A prosthetic thumb swings 80° on a flexible strip clamped at its root. This cover does the clamping on the thumb's side. x runs outward from the hinge line, y toward the fingers, z up from the strip's middle.

- Strip: top z 0.6, to x 15.3; y −15.5 to 15.5 at the hinge, −11 to 15.5 at its end.
- Thumb body rises again at x 15.5, top z 6.3. Its outline is y −17 to 17 at the hinge and −15 to 17 at x 9, but below the strip it is cut off at y −15.6.
- Boss at (11.5, 6), 4.6 across, top z 3.4, bored for a 2 × 8 screw.
- Cord bolts at (11.5, −7.5) and (11.5, −1.5): heads to z 3.4, posts 4.4 across with a 0.6 cord round them. The cord pulls up to 50 N.
- Spring 2.6 across, from x 3.8, z 3.1 up to x −6.3, z 5; its cheeks, 5.8 wide, x 1.9 to 6.1, top z 4.4.
- The palm has a stop face at the hinge and a roof at z 6.6.
- 150 a year.

The strip is over 30 mm wide and one screw must hold it down, so the cover needs to be stiff. I leave it solid but for the cuts that clear the neighbours. A hollow shell would press on the strip at its rim alone.

There are three cuts besides the screw's hole. A channel 6.2 wide clears the spring and its cheeks, and runs out at the hinge end. A pocket clears the two bolt heads and leaves 0.8 round their posts for the cord. A round recess takes the boss with 0.2 over its top, so the screw's pull goes into the strip and not into the boss. Above the channel and pocket 1 mm of skin remains; over the spring, the palm's roof allows no more.

The channel ends at x 6.3, 0.2 past the cheeks. The screw stands at y 6, and if the channel ran on into the pocket at x 8.5, only the 1 mm skin would carry the screw's pull to the strip's far side. Its section is 15.25 × 1² / 6 = 2.5 mm³, which at PETG's 50 MPa or so yields when about 10 N presses there, 12.4 mm from the channel's near edge. Ending the channel short leaves a solid rib 2.2 wide and 5.7 high right across, 2.2 × 5.7² / 6 = 11.9 mm³, nearly five times as strong as the skin and over twenty times as stiff. It bears 11.9 × 50 / 12.4 = 48 N at the same place. The channel's end prints as a bridge of 6.2.

The end at the hinge is a flat face that meets the palm when the thumb is open. The cover is PETG, printed standing on that face, which leaves the bolt pocket open upward.

The part in build123d (millimetres):

```python
"""Thumb cover."""

import math
from bisect import bisect
from functools import cache
from itertools import accumulate
from build123d import *

ADD, CUT, KEEP = Mode.ADD, Mode.SUBTRACT, Mode.INTERSECT
PLAY = 0.2  # between printed pieces
FAR_OUT = 60  # how far a cutter reaches past its work
SHORT_SCREW = (2, 8)
HEAD_RATIO = 1.9
SEAM = 0.05
LIGAMENT = 1.2
FACE = LIGAMENT / 2
FINGER_WALL = 1
BOSS_D = 4.6
CLAMP_D = 4.4
TENDON_D = 0.6
CHEEK_WIDTH = 5.8
CHEEK_END = 6.1  # how far out the spring's cheeks reach
SOLE_Y = CHEEK_WIDTH / 2 + PLAY
THUMB = [
    (-1, -17, 17, -6.2, 6.3, 3.4, 0),
    (9, -15, 17, -6.5, 6.3, 3.2, 0),
    (17, -10.5, 17, -6.8, 6.3, 3, 0),
    (26, -4.5, 17, -7, 6.5, 3, 0),
    (39, 5, 18, -7, 6.8, 3, 0),
]
THUMB_COVER_X = 15.5
THUMB_SCREW, THUMB_BOSS_Z, THUMB_CLAMPS = (11.5, 6), 3.4, [(11.5, -7.5), (11.5, -1.5)]


def section(x, y0, y1, z0, z1, n, mid):
    """The outline across X at x: y0 to y1 wide at height mid, z0 to z1 high. n, above and below: 2 an ellipse, 4 nearly square."""
    y, half, edges = (y0 + y1) / 2, (y1 - y0) / 2, []
    for high, power in zip((z1 - mid, z0 - mid), n):
        turns = [k * math.pi / 400 for k in range(401)]
        rise = [abs(math.sin(t)) ** (2 / power) if 0 < k < 400 else 0 for k, t in enumerate(turns)]
        fine = [Vector(x, y + half * math.copysign(abs(math.cos(t)) ** (2 / power), math.cos(t)), mid + high * r) for t, r in zip(turns, rise)]
        run = [0, *accumulate((b - a).length for a, b in zip(fine, fine[1:]))]
        spots = [(bisect(run, s := run[-1] * k / 12) - 1, s) for k in range(1, 12)]
        points = [fine[0], *(fine[i] + (fine[i + 1] - fine[i]) * ((s - run[i]) / (run[i + 1] - run[i])) for i, s in spots), fine[-1]]
        ways = [Vector(0, 0, way * high).normalized() * (run[-1] / 12) for way in (1, -1)]
        edges.append(Edge.make_spline(points, ways, parameters=list(range(13)), scale=False))
    return Wire(edges)


def even(rows, count):
    """Rows at even steps, on curves that pass through the given ones and never overshoot them."""
    flat = [(*r[:5], *(r[5] if isinstance(r[5], tuple) else (r[5], r[5])), r[6]) for r in rows]
    steps = [math.hypot(b[0] - a[0], max(abs(v - u) for u, v in zip(a[1:5], b[1:5]))) for a, b in zip(flat, flat[1:])]
    rates = [[(v - u) / h for u, v in zip(a, b)] for a, b, h in zip(flat, flat[1:], steps)]
    slopes = [rates[0], *([2 * p * q / (p + q) if p * q > 0 else 0 for p, q in zip(a, b)] for a, b in zip(rates, rates[1:])), rates[-1]]
    out = []
    for i in range(count):
        s, k = i * sum(steps) / (count - 1), 0
        while k < len(steps) - 1 and s > steps[k]:
            s, k = s - steps[k], k + 1
        t, h = s / steps[k], steps[k]
        r = [(1 + 2 * t) * (1 - t) ** 2 * a + t * (1 - t) ** 2 * h * p + t * t * (3 - 2 * t) * b + t * t * (t - 1) * h * q for a, b, p, q in zip(flat[k], flat[k + 1], slopes[k], slopes[k + 1])]
        out.append((*r[:5], (r[5], r[6]), r[7]))
    return out


def body(rows, wall=0, dome=0, count=12):
    """A smooth solid along X through the rows, wall further in than they say; dome rounds its far end over that depth."""
    if dome:
        x, y0, y1, z0, z1, n, mid = rows[-1]
        y = (y0 + y1) / 2
        rows = rows[:-1] + [(x - dome * (1 - math.sqrt(1 - f * f)), y + (y0 - y) * f, y + (y1 - y) * f, mid + (z0 - mid) * f, mid + (z1 - mid) * f, n, mid) for f in (1, 0.97, 0.9, 0.8, 0.65, 0.5, 0.3, 0.15)]
    rows = even(rows, 22 if dome else count)
    pairs = [(rows[max(k - 1, 0)], rows[min(k + 1, len(rows) - 1)]) for k in range(len(rows))]
    inset = [(r[0], *(r[i] + wall * math.hypot(1, (b[i] - a[i]) / (b[0] - a[0])) * (1 if i % 2 else -1) for i in range(1, 5)), *r[5:]) for r, (a, b) in zip(rows, pairs)]
    return Solid.make_loft([section(*r) for r in inset])


def block(x0, x1, y0, y1, z0, z1, mode=ADD):
    with Locations(((x0 + x1) / 2, (y0 + y1) / 2, (z0 + z1) / 2)):
        Box(abs(x1 - x0), abs(y1 - y0), abs(z1 - z0), mode=mode)


def rod(a, b, d, mode=ADD):
    a, b = Vector(a), Vector(b)
    with Locations(Plane((a + b) / 2, z_dir=b - a)):
        Cylinder(d / 2, (b - a).length, mode=mode)


def post(x, y, z0, z1, d, mode=ADD):
    rod((x, y, z0), (x, y, z1), d, mode)


def turned(points, axis=Axis.Z):
    """A profile revolved: points are (r, z) about Z, or (x, r) about X."""
    with BuildPart() as solid:
        with BuildSketch(Plane.XZ):
            Polygon(*points, align=None)
        revolve(axis=axis)
    return solid.part


@cache
def screw_seat(d, depth, above=2):
    """The hole for a countersunk screw whose head's top lies at z = 0."""
    head, shank = HEAD_RATIO * d / 2 + 0.1, d / 2 + 0.15
    return turned([(0, above), (head, above), (head, -0.1), (shank, shank - head - 0.1), (shank, -depth), (0, -depth)])


@cache
def thumb_skin(wall=0):
    return body(THUMB, wall)


THUMB_SCREW_AT = Pos(*THUMB_SCREW, THUMB[1][4] - 0.5)

((x, y0), (_, y1)), reach = THUMB_CLAMPS, CLAMP_D / 2 + TENDON_D + PLAY
with BuildPart() as room:  # for the spring, the tendon bolts and the boss; the screw draws the rest of the cover onto the ligament
    block(-FAR_OUT, CHEEK_END + PLAY, -SOLE_Y, SOLE_Y, 0, 20)  # stops short of the bolts' pocket, to leave a stiff rib right across
    block(x - reach, FAR_OUT, y0 - reach, y1 + reach, 0, 20)
    add(thumb_skin(FINGER_WALL), mode=KEEP)
    post(*THUMB_SCREW, 0, THUMB_BOSS_Z + PLAY, BOSS_D + 0.6)
with BuildPart() as cover:
    add(thumb_skin())
    block(SEAM, THUMB_COVER_X - PLAY, -20, 20, FACE, 15, KEEP)
    add(room.part, mode=CUT)
    with Locations(THUMB_SCREW_AT):
        add(screw_seat(SHORT_SCREW[0], 6), mode=CUT)

result = cover.part
```
